- Covers one face of a drone's tail panel. Each aircraft has two panels with two faces each, so 240 a year.
- Section: symmetrical NACA four-digit, 250 mm chord, 28 mm deep, plus a wedge that makes the trailing edge 2.4 mm thick and the whole 28.7 mm deep. Distances run back from the nose.
- The fixed fittings at the panel's ends stand 615 mm apart, flush with the skin.
- Inside: four ribs, 102 and 306 mm to each side of mid-length, and a rear web from 175 to 178 mm back, all bonded.
- A 4 mm foam liner is bonded inside, and a strip backs the leading-edge seam.
- The moving surface behind has its round nose 182.5 mm back and must turn freely.
- Load: about 60 N on the whole panel at 25 m/s.
- Sunlight, light rain, 40 °C.
- Little money for tooling.

Since the section is symmetrical, I split the panel at its chord plane and make all four faces from one shape. One raised tool then serves the whole year's 240, which keeps vacuum forming cheap. The half section is open below and has no undercut, so it lifts straight off.

The sheet is ASA, for sunlight, 0.75 mm thick. So thin a skin would buckle between ribs 204 mm apart; the foam liner bonded behind it makes it a sandwich, and the skin itself stays smooth, without beads.

It runs from the nose to 179 mm back. That covers the rear web with 1 mm to spare and leaves 3.5 mm to the moving surface. The ends stop 1 mm short and the seam edge 0.3 mm, so that two skins and the end fittings meet without forcing: a routed edge of formed sheet strays by about 0.3 mm, and 613 mm of ASA grows 0.06 mm with each degree. From 20 to 40 °C that is 1.2 mm, or 0.6 mm at each end, and 0.9 mm with the edge's 0.3 mm. Ends only 0.08 mm short would touch after 3 °C. Each end rib, 3 mm thick, still has 2 mm of its edge under the skin, and elastic filler closes the gaps. The skin has no holes, so a piece can go on either face of either panel.

CAD program (FreeCAD, mm):

```python
"""Tail skin."""

import math
import FreeCAD as App
import Part
from FreeCAD import Vector

END_TRIM, SEAM_TRIM = 1, 0.3  # how far the skin stops short: for warmth and the routed edge; for the routed edge alone
SKIN = 0.75
DEPTH = 51
FLAP_L = 650
FLAP_CHORD = 60
FLAP_EDGE = 1.2
FLAP_GAP = 11
FLAP_START = 6  # where the moving surface begins, along its hinge
FLAP_END = FLAP_START + FLAP_L + 1
BAY = (4, 40)
TAIL_CHORD = 250
TAIL_DEPTH = 28
TAIL_HINGE, TAIL_SERVO_X = TAIL_CHORD - FLAP_CHORD, 86
TAIL_SKIN = (TAIL_SERVO_X + BAY[1] + 2, TAIL_SERVO_X + FLAP_END)


def cos(degrees):
    return math.cos(math.radians(degrees))


def curve(points):
    spline = Part.BSplineCurve()
    spline.interpolate(Points=points, Parameters=[float(k) for k in range(len(points))])
    return spline.toShape()


def block(x0, x1, y0, y1, z0, z1):
    return Part.makeBox(abs(x1 - x0), abs(y1 - y0), abs(z1 - z0), Vector(min(x0, x1), min(y0, y1), min(z0, z1)))


TAIL = (0, TAIL_CHORD, TAIL_DEPTH, 0)


def foil(u, chord, depth, camber, side):
    """A point of a NACA four-digit section at u of its chord; the trailing edge is 2.4 thick."""
    half = 5 * depth * (0.2969 * math.sqrt(u) - 0.126 * u - 0.3516 * u ** 2 + 0.2843 * u ** 3 - 0.1036 * u ** 4)
    line = camber * chord * ((0.8 * u - u * u) / 0.16 if u < 0.4 else (0.2 + 0.8 * u - u * u) / 0.36)
    return Vector(0, chord * u, line + side * (half + FLAP_EDGE * u))


def foil_side(x, section, side, inset=0.0, count=16):
    """The upper or lower line of a section, from the nose to the trailing edge."""
    nose, *shape = section
    points = [Vector(0, inset, 0)]
    for k in range(1, count + 1):
        u = 1 - cos(90 * k / count)
        along = (foil(u + 1e-5, *shape, side) - foil(u - 1e-5, *shape, side)).normalize()
        points.append(foil(u, *shape, side) + Vector(0, along.z, -along.y) * (side * inset))
    points[-1] = Vector(0, shape[0] - inset, points[-1].z)
    return [p + Vector(x, nose, 0) for p in points]


def half_foil(x, section, side, inset=0.0, past=0.0):
    """One side of a section down to its chord line, or so far past it."""
    points = foil_side(x, section, side, inset)
    nose = points[0] + Vector(0, -0.1, -side) * past
    tail = Vector(x, points[-1].y + 0.1 * past, -side * past)
    if not inset:  # the sheet's outside bends round the trailing edge
        points[-1] = points[-1] + (points[-2] - points[-1]).normalize() * 0.6
    rim = [points[-1], tail, nose]
    if past:
        rim.append(points[0])
    return Part.Face(Part.Wire([curve(points)] + Part.makePolygon(rim).Edges))


def trimmed(x0, x1, side, y1):
    """What is kept of a formed skin."""
    return block(x0 + END_TRIM, x1 - END_TRIM, -10, y1, side * SEAM_TRIM, side * DEPTH)


def skin_room(x0, x1, section, side, past=5):
    """What lies inside a skin, run on past its ends and its rim."""
    wires = [half_foil(x, section, side, SKIN, past).OuterWire for x in (x0 - 15, x1 + 15)]
    return Part.makeLoft(wires, True, True)


TAIL_CUT = TAIL_HINGE - FLAP_GAP
TAIL_SKIN_L = TAIL_SKIN[1] - TAIL_SKIN[0]

skin = half_foil(-TAIL_SKIN_L / 2, TAIL, 1).extrude(Vector(TAIL_SKIN_L, 0, 0))
skin = skin.cut(skin_room(-TAIL_SKIN_L / 2, TAIL_SKIN_L / 2, TAIL, 1))
skin = skin.common(trimmed(-TAIL_SKIN_L / 2, TAIL_SKIN_L / 2, 1, TAIL_CUT))

result = skin
Part.show(result)
```
